- Keeps the slowly alternating stray field of a motor winding away from an angle sensor below it, and sets the height of the stator.
- Datum: the aluminium floor it lies on, 56 mm across. From this floor rises a step, 37.5 mm in diameter and 2.5 high, with a flat 18.2 from the axis on +y.
- Stator above: underside at 3.0. Its iron is bare between diameters 36 and 39.5 and insulated further out.
- Coil ends: between radii 20.3 and 25.5; their wires come down to 0.95.
- Motor leads drop through a slot in the floor, x -24 to -20 and y -9 to 9, and must not chafe.
- The rotor turns outside: a ring of 57 bore from the floor's level up, magnets of 54 bore from 2.8 up.
- Dry, up to 100 °C. 1,500 a year.

The aluminium floor does little against a slow field, so this piece has to be soft iron: S235, turned from annealed tube.

A flange 53 mm across and 0.5 thick covers the coil ends from below and leaves about 0.45 mm under their wires. Catching the flux is only half the job; it also needs a way back. A collar with a 0.8 mm wall therefore rises to 3.0 and carries the stator on its bare iron. At 39.2 mm outside it stays clear of the insulation. Paint covers the rest, but the bore and the collar's end are masked; on the end, paint would act as an air gap.

The bore is 37.6, with 0.1 play on the step, and a flat at 18.25 clocks the ring. That matters because of the notch for the leads: it is 19 wide, and its edge stands 0.2 mm back from the slot's wall, so the leads bear on the floor and not on thin steel.

CAD program (build123d, mm):

```python
"""Stator shield. A flange under the coil ends and a collar up to the yoke; z = 0 lies on the base's floor."""

from build123d import *

EDGE = 0.3  # lead-in at the bore's lower end
STACK_Z = 17
POCKET_R = 2.2
FLOOR_Z = 14
STEP_D = 37.5
STEP_FLAT = 18.2
SHIELD_D, SHIELD_T, SHIELD_H, SHIELD_PLAY = 53, 0.5, STACK_Z - FLOOR_Z, 0.1
SHIELD_BORE, SHIELD_COLLAR_D = STEP_D + SHIELD_PLAY, 39.2
SHIELD_FLAT, SHIELD_FLAT_H = STEP_FLAT + SHIELD_PLAY / 2, 2
SHIELD_NOTCH_X, SHIELD_NOTCH_W = -19.8, 19  # stands back from the floor's slot, so that no lead touches its edge
UP = (Align.CENTER, Align.CENTER, Align.MIN)

with BuildPart() as shield:
    Cylinder(SHIELD_D / 2, SHIELD_T, align=UP)
    Cylinder(SHIELD_COLLAR_D / 2, SHIELD_H, align=UP)
    Hole(SHIELD_BORE / 2)
    with BuildSketch():
        Circle((SHIELD_BORE + SHIELD_COLLAR_D) / 4)
        with Locations((0, SHIELD_FLAT)):
            Rectangle(SHIELD_D, SHIELD_D, align=(Align.CENTER, Align.MIN), mode=Mode.INTERSECT)
    extrude(amount=SHIELD_FLAT_H)
    chamfer(shield.faces().sort_by(Axis.Z)[0].inner_wires()[0].edges(), EDGE)
    with BuildSketch(), Locations((SHIELD_NOTCH_X, 0)):
        RectangleRounded(SHIELD_D, SHIELD_NOTCH_W, POCKET_R, align=(Align.MAX, Align.CENTER))
    extrude(amount=SHIELD_T, mode=Mode.SUBTRACT)

result = shield.part
```
